A toy quadcopter's 8.5 g cell is changed through its belly, by hand, without tools. Design the door that shuts the opening. Measure forward and down from the hinge axis, in mm.

- Hinge: two open notches, 1.8 wide and 7.8 over their outer ends, 4.4 apart. They and the gap between them open upward, through the roof; the upper shell closes them 0.9 above the axis once the door is in.
- Opening: 20.8 wide from 7.5 to 42.9 forward, tapering to 4.4 behind; then 10 wide, up to 47.4, where a ledge lies 5.9 down. Under the ledge, a recess 8 wide and 4 long lets a fingernail reach the latch. A roof lies 0.4 above the axis.
- Belly skin: 10.9 down at its lowest. The door should continue it.
- Cell: 32×20, from 10.5 to 42.5 forward, underside 7.1 down. A foam strip, 22×5, sits on the door and pushes it up with 2 N.
- Connector: 6×11, centred 6 forward, underside 2.9 down; keep it in its pocket.

The door should swing about 90 degrees, and stay shut when the craft falls 0.75 m onto a hard floor. Yearly need: 100,000.

Opening by hand and staying shut in a fall pull against each other, and the latch has to settle it. It is an upturned U, moulded with the door. Its front leg is 1.1 mm thick, so a fingernail can bend it back with about 10 N. Its 0.7 mm barb is hooked by 25 degrees: the tip bears on the ledge, and load on the door doesn't cam it off.

In ABS and 1.1 mm thick all round, I estimate that the U would hold about 30 N, enough for a fall of 0.3 to 0.4 m. The 0.75 m asked brings 2.5 times the energy, reckoned from the lower height: 0.75 / 0.3 = 2.5. So the door is of polycarbonate, which yields at about 6% strain where ABS yields at 2.4%, and the U's rear leg and top are 1.4 mm thick.

The sum for 0.75 m: the cell brings 0.0085 × 9.81 × 0.75 = 0.063 J. Under it the door gives about 0.026 mm per newton and the latch 0.012, together 0.038, so the push peaks at √(2 × 63 / 0.038) = 58 N. The latch bears 55% of that, 32 N, 4.1 mm in front of the middle of its rear leg. That is 131 N mm on a section of 7.2 × 1.4 mm: 56 MPa, or 2.4% strain. The U tilts by about 14 degrees, less than the hook's 25; with a rear leg of 1.1 mm it would tilt by 27, and the barb could slide off. By this sum the door stays shut. Latch and ledge are to be tested.

The polycarbonate is injection moulded, and sprayed with a water-based paint, since strong solvents crack it. The U is open along the pull, so no slide is needed. The leg's face under the barb and the neck's sides under the axle are formed from below. If they widened downward like the other sides, they would catch the steel by 0.04 mm, so they lean 0.6 degrees the other way.

A 1.6 mm axle, 7.4 mm long, sits on a 3.9 mm neck between the notches. Two rims and two ribs stiffen the 1.1 mm skin and end 0.5 mm under the cell, to catch it in a landing. The foam lies between the ribs. A spine ends 0.1 mm under the connector. Four slots let air through.

The model, in CadQuery:

```python
"""Door. A strip of the belly. Two rims and two ribs from tail to latch bear the cell in a landing, and a spine keeps the connector in its pocket.
x points forward and z up; the hinge axis lies at x = -30, z = 16.1."""

from math import atan2, comb, copysign, cos, radians, sin, tan
import cadquery as cq

SEAM = 17
WALL = 1
RIB_DRAFT = 0.6
NOSE_X, TAIL_X, HALF_W = 32.2, -33, 17.9
PLAN = [(NOSE_X, 0), (31.2, 6), (28.3, 10.5), (21, 13.7), (9, 16.7), (-7, HALF_W), (-21, 15.1), (-30.6, 7.5), (TAIL_X, 0)]
BELLY = [(0, NOSE_X, TAIL_X, HALF_W), (-3.2, 30, -32.7, 17.7), (-8, 15.5, -28, 16.8), (-11.5, 21, -24, 17.6), (-11.8, 8, -15, 8)]
PLAY = 0.1
SHUT_DRAFT = 3
CELL, CELL_FRONT, CELL_Z, BAY_PLAY = (32, 20, 7.5), 12.5, 9, 0.4  # standard 752030 pouch and its protection board
SOCKET = (6, 7, 3.2)
PLUG_AT = (-24, 1.5, 14.8)  # in its pocket behind the cell
BAY_FRONT, BAY_SIDE, NECK_W, DOOR_T, DOOR_GAP = CELL_FRONT + BAY_PLAY, CELL[1] / 2 + BAY_PLAY, 4, 1.1, 0.2
BAY_TAIL = [(-22.5, BAY_SIDE), (-26.2, 8.6), (-27.2, 5.8), (-27.2, NECK_W / 2 + DOOR_GAP), (TAIL_X - 2, NECK_W / 2 + DOOR_GAP)]
HINGE_X = -30
HINGE_Z = 16.1
AXLE_D = 1.6
AXLE_L = 7.4
SWING_ROOM = 1.1
LATCH_X = 15.2
LATCH_L = 4
LATCH_W = 8
LATCH_T = 1.4  # the U's rear leg and top, which bear the cell's landing; the front leg is as thin as the door, for the fingernail
LEDGE_Z = 10.2
BARB, BARB_H, BARB_LAND, BARB_ANGLE = 0.7, 2.6, 0.5, 25  # hooked, so that its tip bears on the ledge and a load on the door doesn't cam it off
BARB_PLAY, LATCH_PLAY = 0.2, 0.3  # over the ledge and under the roof: the tip dips as the latch bends
RIM_Z = 8.5
DOOR_RIB_PITCH = 6.6
FLOOR_SLOT, FLOOR_SLOT_PITCH = (7, 1.6), (10, 14)
FLOOR = SEAM + BELLY[-1][0]
CELL_X = CELL_FRONT - CELL[0] / 2
BAY_TOP = CELL_Z + CELL[2]
LEDGE_X = LATCH_X + LATCH_L / 2 + DOOR_GAP
BARB_Z, LATCH_TOP = LEDGE_Z + BARB_PLAY, BAY_TOP - LATCH_PLAY


def rib(length, width, tip, root, angle=RIB_DRAFT):
    """A rib: this size at height tip, wider by the draft at height root."""
    height = tip - root
    spread = 2 * height * tan(radians(angle))
    return cq.Workplane("XY", origin=(0, 0, root)).rect(length + spread, width + spread).extrude(height, taper=angle)


def outline(nose, tail, half, z):
    """The body's plan, stretched to these sizes."""
    plan = cq.Edge.makeSpline([cq.Vector(x, y, 0) for x, y in PLAN], tangents=[cq.Vector(0, 1, 0), cq.Vector(0, -1, 0)], scale=False)
    long = (nose - tail) / (NOSE_X - TAIL_X)
    left = plan.transformGeometry(cq.Matrix([[long, 0, 0, nose - long * NOSE_X], [0, half / HALF_W, 0, 0], [0, 0, 1, z]]))
    return cq.Wire.assembleEdges([left, left.mirror("XZ")])


def hull(levels, inset=0, steps=12):
    """The belly: outlines that follow Bezier curves of the levels, lofted. inset moves the skin inward."""
    weights = [[comb(4, i) * (k / steps) ** i * (1 - k / steps) ** (4 - i) for i in range(5)] for k in range(steps + 1)]
    rows = [[sum(w * v for w, v in zip(weight, column)) for column in zip(*levels)] for weight in weights]
    sections = []
    for k, (z, nose, tail, half) in enumerate(rows):
        rise, *runs = [abs(b - a) for a, b in zip(rows[max(k - 1, 0)], rows[min(k + 1, steps)])]
        steep, flat = atan2(min(runs), rise), atan2(max(runs), rise)
        side, drop = [inset * f((flat + steep) / 2) / cos((flat - steep) / 2) for f in (cos, sin)]
        sections.append(outline(nose - side, tail + side, half - side, SEAM + copysign(abs(z) - drop, z) if k else SEAM))
    return cq.Workplane(obj=cq.Solid.makeLoft(sections))


def bay(grow, top):
    """The room for latch, cell, connector and the door's neck, grown all round."""
    side = [(LEDGE_X, LATCH_W / 2 + WALL), (BAY_FRONT, LATCH_W / 2 + WALL), (BAY_FRONT, BAY_SIDE), *BAY_TAIL]
    points = side + [(x, -y) for x, y in side[::-1]]
    height = top - FLOOR + 1
    plan = cq.Face.makeFromWires(cq.Wire.makePolygon([cq.Vector(x, y, top - height) for x, y in points], close=True))
    plan = plan.fillet2D(1.2, plan.Vertices()).outerWire()
    foot = plan.offset2D(grow + height * tan(radians(RIB_DRAFT)))[0]  # the draft widens it downward
    return cq.Workplane(obj=cq.Solid.extrudeLinear(foot, [], cq.Vector(0, 0, height), RIB_DRAFT))


def latch(rear=0, front=0):
    """The outside of the door's U-spring, or its inside, which leaves the rear leg and top, and the front leg, this thick."""
    height = LATCH_TOP - rear - FLOOR
    lean = height * tan(radians(RIB_DRAFT))
    tail, nose = rear - LATCH_L / 2, LATCH_L / 2 - front
    form = (
        cq.Workplane("XZ", origin=(LATCH_X, 0, FLOOR))
        .polyline([(tail, 0), (nose, 0), (nose - lean, height), (tail + lean, height)])
        .close()
        .extrude(LATCH_W, both=True)
        .edges("|Y and >Z")
        .fillet((nose - tail) / 2 - 0.2)
    )
    if not rear:
        drop = 1 + BARB_Z - FLOOR
        under = (  # the steel under the barb leaves downward, so the leg's face leans back that way
            cq.Workplane("XZ", origin=(LEDGE_X - DOOR_GAP - PLAY, 0, BARB_Z + 1))
            .polyline([(0, 0), (-drop * tan(radians(RIB_DRAFT)), -drop), (1, -drop), (1, 0)])
            .close()
            .extrude(LATCH_W, both=True)
        )
        barb = (
            cq.Workplane("XZ", origin=(LEDGE_X, 0, BARB_Z))
            .polyline([(-1, (1 + BARB) * tan(radians(BARB_ANGLE))), (BARB, 0), (BARB, BARB_LAND), (-0.5, BARB_H)])
            .close()
            .extrude(LATCH_W, both=True)
        )
        form = form.cut(under).union(barb)
    return form.intersect(rib(2 * LATCH_L, LATCH_W - 1, BAY_TOP, FLOOR, angle=SHUT_DRAFT).translate((LATCH_X, 0, 0)))


back, front, spine_z = HINGE_X - AXLE_D / 2, LATCH_X - LATCH_L / 2 + DOOR_T / 2, PLUG_AT[2] - SOCKET[2] / 2 - PLAY

room = hull(BELLY, DOOR_T)
for side in (-1, 1):
    room = room.cut(rib(2 * CELL[0], 2 * DOOR_T, RIM_Z, FLOOR).translate((0, side * (BAY_SIDE - DOOR_GAP), 0)))
    room = room.cut(rib(2 * CELL[0], WALL, RIM_Z, FLOOR).translate((0, side * DOOR_RIB_PITCH / 2, 0)))
neck = (  # the neck rises to the axle
    cq.Workplane("XZ")
    .polyline([(back - 1, HINGE_Z), (back - 1, FLOOR), (BAY_TAIL[-2][0] + 2, FLOOR), (back + AXLE_D, HINGE_Z)])
    .close()
    .extrude(NECK_W, both=True)
)
room = room.cut(neck).cut(rib(SOCKET[0], DOOR_T, spine_z, FLOOR).translate((PLUG_AT[0] - 2, 0, 0)))

strip = cq.Workplane("XY", origin=((back + front) / 2, 0, 0)).box(front - back, 2 * HALF_W, SEAM, centered=(True, True, False))
axle = cq.Workplane("XZ", origin=(HINGE_X, 0, HINGE_Z)).circle(AXLE_D / 2).extrude(AXLE_L / 2, both=True)
neck_side, neck_drop = (NECK_W - PLAY) / 2, HINGE_Z - FLOOR
beside = (  # the steel under the axle leaves downward, so the neck narrows that way
    cq.Workplane("YZ", origin=(HINGE_X, 0, HINGE_Z))
    .polyline([(neck_side, 0), (neck_side - neck_drop * tan(radians(RIB_DRAFT)), -neck_drop), (NECK_W, -neck_drop), (NECK_W, 0)])
    .close()
    .extrude(AXLE_D, both=True)
)
slots = (
    cq.Workplane("XY", origin=(CELL_X, 0, FLOOR))
    .rarray(*FLOOR_SLOT_PITCH, 2, 2)
    .slot2D(*FLOOR_SLOT)
    .extrude(2 * DOOR_T)
)
door = (
    bay(-DOOR_GAP, HINGE_Z)
    .intersect(bay(-DOOR_GAP, HINGE_Z).translate((SWING_ROOM, 0, 0)))
    .intersect(strip)
    .cut(room)
    .cut(beside)
    .cut(beside.mirror("XZ"))
    .union(latch())
    .cut(latch(LATCH_T, DOOR_T))
    .union(axle)
    .intersect(hull(BELLY))
    .cut(slots)
)

result = door
```
